- Holds the window in front of an inspection camera's lens, and comes out from the front when the glass is scratched.
- Depths count inward from the front of the camera's face plate, on the lens axis.
- Face plate: M26 x 1 thread, right through its 6 mm.
- Window: glass, 16 x 1.5 mm, on a 13 x 1.5 mm O-ring that should be squeezed by a fifth.
- A retaining ring, M18 x 0.5 and 4.5 mm long, holds the glass from behind. Its plain nose is 17.3 mm in diameter and 1.5 mm long.
- Lens: front at 9 mm, 78 degrees of view, 14 mm in diameter.
- Circuit board at 14 mm, with a 15.5 mm hole.
- Small light pipes, 3 mm thick, stand 19.5 mm to either side of the axis.
- Dusty and damp ducts, IP54. 240 a year.

Everything here is round and threaded, so it is a turned part in 6061-T6, anodised.

The view sets the front. A cone opens from an 11 mm throat to 22 mm at 45 degrees a side, outside the lens's 39 degrees. A test picture must show that the throat stays out of view too. The glass lies 6.5 mm behind the face, away from knocks.

Behind the throat the seat is 2.7 mm deep: 1.5 mm of glass and 1.2 mm for the O-ring. The retaining ring stops on the shoulder at 8 mm, so the squeeze is always a fifth, however hard it is tightened.

A flange 31 mm in diameter and 1.5 mm thick stops on the face plate and leaves over 2 mm to the light pipes. The outside thread ends at 7 mm, and a 23 mm tail runs on to 12.5 mm, short of the circuit board. A notch in the flange takes a hook spanner.

The flange meets the face plate metal on metal, which doesn't keep water out. Medium thread locker on the outside thread seals it, and still lets the spanner undo it. Clean the thread and put on fresh locker each time the bezel has been out.

The model, in CadQuery:

```python
"""Lens bezel. z = 0 is the front of the face plate and z points out of it: depths are positive among the sizes, and negative as z in the outlines."""

import cadquery as cq

LEAD = 0.3  # lead-in chamfer of seats and spigots
CORD_GAP = 1.2
RELIEF_W = 1.5
BEZEL_D, BEZEL_T, BEZEL_THREAD, BEZEL_RELIEF_D, BEZEL_TAIL_D, BEZEL_L = 31, 1.5, 26, 24.5, 23, 12.5
BEZEL_STEP_D, BEZEL_STEP, CONE_D, THROAT_D, CONE_END, NOTCH_W, NOTCH_DEPTH = 25, 0.5, 22, 11, 4.5, 2.5, 1.5
GLASS_SEAT_AT = 5.3
GLASS_SEAT_D = 16.6
GLASS_T = 1.5
RING_AT = GLASS_SEAT_AT + CORD_GAP + GLASS_T
RING_THREAD = 18
RING_PITCH = 0.5
RING_RUN_OUT = 1.3
RING_CORE_D = RING_THREAD - RING_PITCH


def section(points):
    """Half section of a round piece, from (radius, z) corners."""
    return cq.Workplane("XZ").polyline(points).close()


def ring(outside, inside, height):
    return cq.Workplane("XY").circle(outside / 2).circle(inside / 2).extrude(height)


BEZEL_FRONT = [(BEZEL_STEP_D / 2, BEZEL_T), (BEZEL_STEP_D / 2, BEZEL_T - BEZEL_STEP), (CONE_D / 2, BEZEL_T - BEZEL_STEP),
               (THROAT_D / 2, -CONE_END), (THROAT_D / 2, -GLASS_SEAT_AT)]
BEZEL_SEATS = [(RING_THREAD / 2 + LEAD, -BEZEL_L), (RING_THREAD / 2, LEAD - BEZEL_L), (RING_THREAD / 2, -RING_AT - RING_RUN_OUT),
               (RING_CORE_D / 2, -RING_AT - RING_RUN_OUT), (RING_CORE_D / 2, -RING_AT), (GLASS_SEAT_D / 2, -RING_AT), (GLASS_SEAT_D / 2, -GLASS_SEAT_AT)]
BEZEL_OUTLINE = [(BEZEL_TAIL_D / 2 - LEAD, -BEZEL_L), (BEZEL_TAIL_D / 2, LEAD - BEZEL_L), (BEZEL_TAIL_D / 2, -7), (BEZEL_THREAD / 2 - 0.7, -7),
                 (BEZEL_THREAD / 2, -6.3), (BEZEL_THREAD / 2, 0), (BEZEL_D / 2, 0), (BEZEL_D / 2, BEZEL_T - 0.5), (BEZEL_D / 2 - 0.5, BEZEL_T)]

# for a hook spanner
notch = (
    cq.Workplane("XY")
    .center(0, BEZEL_D / 2)
    .slot2D(2 * NOTCH_DEPTH + 1, NOTCH_W, 90)
    .extrude(BEZEL_T)
)

bezel = (
    section(BEZEL_OUTLINE + BEZEL_FRONT + BEZEL_SEATS[::-1])
    .revolve(360, (0, 0, 0), (0, 1, 0))
    .cut(ring(BEZEL_D, BEZEL_RELIEF_D, RELIEF_W).translate((0, 0, -RELIEF_W)))
    .cut(notch)
)

result = bezel
```
